Design the carriage that moves a syringe's plunger 61 mm along an upright 12 mm rod, on two ball bushings (21 by 30 mm, 410 N dynamic, 590 N static); 150 a year, indoors. From the rod's axis and the carriage's underside: the lead screw is 33 mm to the right, and its nut, a 15 mm body 41 long under a 16 by 30 by 5 flange, must float on two M3 shoulder screws 22 apart, front to back; 16.5 to the right, the arm's 9 mm wide tail and a 5 mm roller pin seat 14 in front, the tail's M4 threads at heights 11 and 28, the pin at 50; a flag's M3 screws enter the left side 11.5 behind, at 62 and 76. The plunger, 53 in front and 16.5 right, loads it with 150 N running and 300 N stalled, between fixed blocks 168 mm apart and behind a plate 17 in front.

The plunger pulls 55.5 mm away from the screw, so the bushings' spacing decides the height. Travel leaves 107 mm between the blocks; I take 90, which puts the bushings 58 mm apart. Each then carries 300 × 55.5 / 58 = 287 N at the stall and 144 N running, about half and a third of its ratings.

Both bushings go into one 21.03 mm bore, 88 mm deep from the top, so they line up; retaining compound holds them over a 2 mm floor. The nut's side is only 44 mm high, enough for its body, in a 16 mm hole that lets it float.

A groove 9.06 mm wide and 2 deep keys the arm's tail, and two M4 screws pass through from behind. The pin's reamed hole starts on the groove's floor. I mill it from 6061-T6, 32 mm deep, so the front clears the plate by 1 mm, and anodise it.

The model, in CadQuery:

```python
"""Carriage. The origin is on the underside, 16.5 mm to the right of the rod's axis; x runs to the right, y to the back and z up."""

import cadquery as cq


class Thread:
    def __init__(self, d, pitch, core, clear):
        self.d, self.pitch, self.core, self.clear = d, pitch, core, clear


class Bearing:
    def __init__(self, bore, ring, d, w):
        self.bore, self.ring, self.d, self.w = bore, ring, d, w


M3 = Thread(3, 0.5, 2.5, 3.4)
M4 = Thread(4, 0.7, 3.3, 4.5)
LEAD_IN = 0.4
B625 = Bearing(5, 8.5, 16, 5)
STROKE = 60
OVERRUN = 1
BELOW_TOP = 6
LOWEST = BELOW_TOP - STROKE - OVERRUN
ROD_X = -16.5
SCREW_X = 16.5
SHELF_Z = 36
SHELF_T = 10
CARRIAGE_Z = SHELF_Z + SHELF_T - LOWEST
CARRIAGE_H, CARRIAGE_W, CARRIAGE_X, CARRIAGE_R = 90, 32, (-30.5, 30), 2
LUG_X, LUG_H = 7.5, 44
BUSH_D = 21
BUSH_RELIEF = 14
BUSH_SEAT, BUSH_DEPTH = BUSH_D + 0.03, CARRIAGE_H - 2
NUT_HOLE = 16
NUT_PITCH = 22
NUT_TAP = 6
GROOVE_DEPTH = 2
GROOVE_PLAY = 0.06
ROLLER_Z = 50
PIN_SHANK = 10
FLAG_SCREW_Y = 11.5
FLAG_SCREW_Z = (62, 76)
FLAG_TAP = 6
ARM_Z = 105
NECK_W = 9
TAIL_SCREW_Z = (7, 24)


def span(values):
    return values[1] - values[0]


def seat(body, plane, points, d, depth):
    """A fitting bore with its lead-in."""
    return body.copyWorkplane(plane).pushPoints(points).cskHole(d, d + 2 * LEAD_IN, 90, depth)


def drilled_depth(thread, depth):
    return depth + 1.5 * thread.pitch


def tapped(body, plane, points, thread, depth):
    """A blind thread, with the tap drill running on under it."""
    return (
        body.copyWorkplane(plane)
        .pushPoints(points)
        .hole(thread.d, depth)
        .pushPoints(points)
        .hole(thread.core, drilled_depth(thread, depth))
    )


def dowel_hole(body, plane, points, d, depth):
    """A blind reamed hole, with the drill running on under it."""
    return seat(body, plane, points, d, depth).pushPoints(points).hole(d - 0.2, depth + 1)


NUT_SCREWS = [(SCREW_X, k * NUT_PITCH / 2) for k in (-1, 1)]

half = CARRIAGE_W / 2
top = cq.Workplane("XY", origin=(0, 0, CARRIAGE_H))
lug_top = cq.Workplane("XY", origin=(0, 0, LUG_H))
groove_floor = cq.Workplane("XZ", origin=(0, GROOVE_DEPTH - half, 0))
left_side = cq.Workplane("ZY", origin=(CARRIAGE_X[0], 0, 0))

part = (
    cq.Workplane("XY", origin=(CARRIAGE_X[0], 0, 0))
    .box(span(CARRIAGE_X), CARRIAGE_W, CARRIAGE_H, centered=(False, True, False))
    .edges("|Y")
    .fillet(CARRIAGE_R)
)
part = part.cut(
    cq.Workplane("XY", origin=(LUG_X, 0, LUG_H))
    .box(CARRIAGE_X[1] - LUG_X, CARRIAGE_W, CARRIAGE_H, centered=(False, True, False))
)
part = part.cut(
    cq.Workplane("XY", origin=(0, -half, 0))
    .box(NECK_W + GROOVE_PLAY, 2 * GROOVE_DEPTH, CARRIAGE_H, centered=(True, True, False))
)

part = seat(part, top, [(ROD_X, 0)], BUSH_SEAT, BUSH_DEPTH).pushPoints([(ROD_X, 0)]).hole(BUSH_RELIEF)
part = part.copyWorkplane(lug_top).pushPoints([(SCREW_X, 0)]).hole(NUT_HOLE, LUG_H)
part = tapped(part, lug_top, NUT_SCREWS, M3, NUT_TAP)
part = (
    part.copyWorkplane(groove_floor)
    .pushPoints([(0, ARM_Z - CARRIAGE_Z + z) for z in TAIL_SCREW_Z])
    .hole(M4.clear)
)
part = dowel_hole(part, groove_floor, [(0, ROLLER_Z)], B625.bore, PIN_SHANK + 1)
part = tapped(part, left_side, [(z, FLAG_SCREW_Y) for z in FLAG_SCREW_Z], M3, FLAG_TAP)

result = part
```
